Six of these cross members carry the insulators and surge arresters inside the closed 11 kV panel of an outdoor substation. Each spans the gap between two upright steel sheets, whose inner faces are 807 mm apart.

Measured from the rear sheet, the three poles stand at 197, 407 and 617 mm. An insulator's foot is 70 mm across, with an M10 thread 20 mm deep in its middle. A spanner reaches it only from the side away from the pole. One of the six also holds three thin sensor leads, tied at 330, 540 and 720 mm.

The panel is craned in, hanging from the uppermost member of each of its two bays. It weighs 470 kg by estimate. Slings never pull evenly, so let one member take all of it at mid-length: 4.6 kN.

The room is dry. We need 900 a year, all alike.

The insulator's foot sets the height of the section, and the lift is checked on it. I take rolled channel UPN 80, 80 × 45 mm with a 6 mm web, in S235. Its flanges taper and are 8 mm thick at mid-width; the program draws them plain, at 6 mm. It is sawn to 807 mm, drilled, and coated together with the panel it is welded into.

With the web upright, 4.6 kN at mid-length gives 4.6 × 807 / 4 = 928 N m. On the 22,400 mm³ of the section as drawn that is 41 MPa, low for this steel. The rolled section has 26,500 mm³, which makes it 35 MPa.

The 80 mm web supports the whole 70 mm foot, with 5 mm to spare above and below. Three 11 mm holes at 197, 407 and 617 mm take the M10 bolts. The flanges point away from the insulators, so the bolt heads lie between them, where the web is flat over 46 mm, enough for a socket.

Three 6 mm holes in the lower flange take the cable ties. Only one beam needs them, but drilling all six alike keeps it one part.

CAD program (CadQuery, mm):

```python
"""Insulator beam."""

import cadquery as cq

CLEAR = {3: 3.4, 4: 4.5, 5: 5.5, 6: 6.6, 8: 9, 10: 11, 12: 13.5, 16: 17.5}
MV_BACK = 523
MV_FRONT = 1330
POLES = (720, 930, 1140)
BEAM = (80, 45, 6)
TIE_HOLE = 6
BEAM_TIES = (330, 540, 720)


def channel(height, flange, wall, length):
    """Rolled channel, its back on the plane's y axis and its flanges toward x."""
    h = height / 2
    return (
        cq.Workplane("YZ")
        .polyline([
            (0, -h), (flange, -h), (flange, -h + wall), (wall, -h + wall),
            (wall, h - wall), (flange, h - wall), (flange, h), (0, h),
        ])
        .close()
        .extrude(length)
    )


def make_insulator_beam():
    """The panel is slung by the uppermost beam of each bay."""
    height, flange, wall = BEAM
    return (
        channel(height, flange, wall, MV_FRONT - MV_BACK)
        .copyWorkplane(cq.Workplane("XZ"))
        .pushPoints([(x - MV_BACK, 0) for x in POLES])
        .circle(CLEAR[10] / 2)
        .cutBlind(-wall)
        .copyWorkplane(cq.Workplane("XY", origin=(0, 0, -height / 2)))
        .pushPoints([(x, flange - 14) for x in BEAM_TIES])
        .circle(TIE_HOLE / 2)
        .cutBlind(wall)
    )


result = make_insulator_beam()
```
